A feeder's IC tubes rest at the rear on a crossbar. One upright at each end of the bar holds it at the height that the operator chooses. Heights count from the M4 stud on which the upright is clamped.
- The stud stands in the middle of the deck's side edge, which is flat and 6.35 mm high. A hand knob presses the upright against this edge. The knob sweeps a radius of 9.3 mm.
- The bar is 7.94 mm thick and lies parallel to the stud. An M3 screw with a 5.5 mm head enters its end through the upright.
- The bar's axis must move without steps from 65 mm down to 20 mm or lower.
- The stud's length allows 2 to 4 mm between knob and deck.
- A hand pushes the bar endways with 150 N, shared by two uprights. Nothing may stay bent.
- Room: 90 mm above the stud, 120 mm below.
- The sheet on our shelf is 3.04 mm thick.
- 2,000 a year.

Height without steps calls for a slot and a clamp, so the upright is a flat link, laser-cut from 3.04 mm sheet. That gauge is on the shelf and suits the stud.

The link is 75 × 11 mm. The M3 hole is near the top, and below it a slot 4.3 wide lets the bar stand 12.5 to 65 mm above the stud, a travel of 52.5. The slot could start higher, but at 12.5 the bar's screw head just clears the turning knob, by about 0.5 mm.

The sideways hand decides the material. Beside the slot there are two webs of 3.35 mm. If the bar doesn't hold the tops at all, the upright pushed inward bends over the deck's upper edge: 75 × 61.8/(6.7 × 3.04²/6) = 450 MPa. A firm joint at the bar halves that. 7075-T6 yields at about 500 MPa, while common 5052 sheet would stay bent even at the lower figure. The margin is small, so this load is to be tested.

CAD program (CadQuery, mm):

```python
"""Upright. The origin lies on the bar's axis, not on the stud; y points up."""

import cadquery as cq

SHEET = 3.04
M3_CLEAR = 3.4
REAR_RISE = 65
LINK_W = 11
LINK_SLOT = 4.3
LINK_END = 5
LINK_SLOT_TOP = 12.5
reach = REAR_RISE

link = (
    cq.Workplane("XY")
    .center(0, -reach / 2)
    .rect(LINK_W, reach + 2 * LINK_END)
    .extrude(SHEET)
    .edges("|Z")
    .fillet(2)
    .faces(">Z")
    .workplane(origin=(0, 0, 0))
    .hole(M3_CLEAR)
    .pushPoints([(0, -(reach + LINK_SLOT_TOP) / 2)])
    .slot2D(reach - LINK_SLOT_TOP + LINK_SLOT, LINK_SLOT, 90)
    .cutThruAll()
)

result = link
```
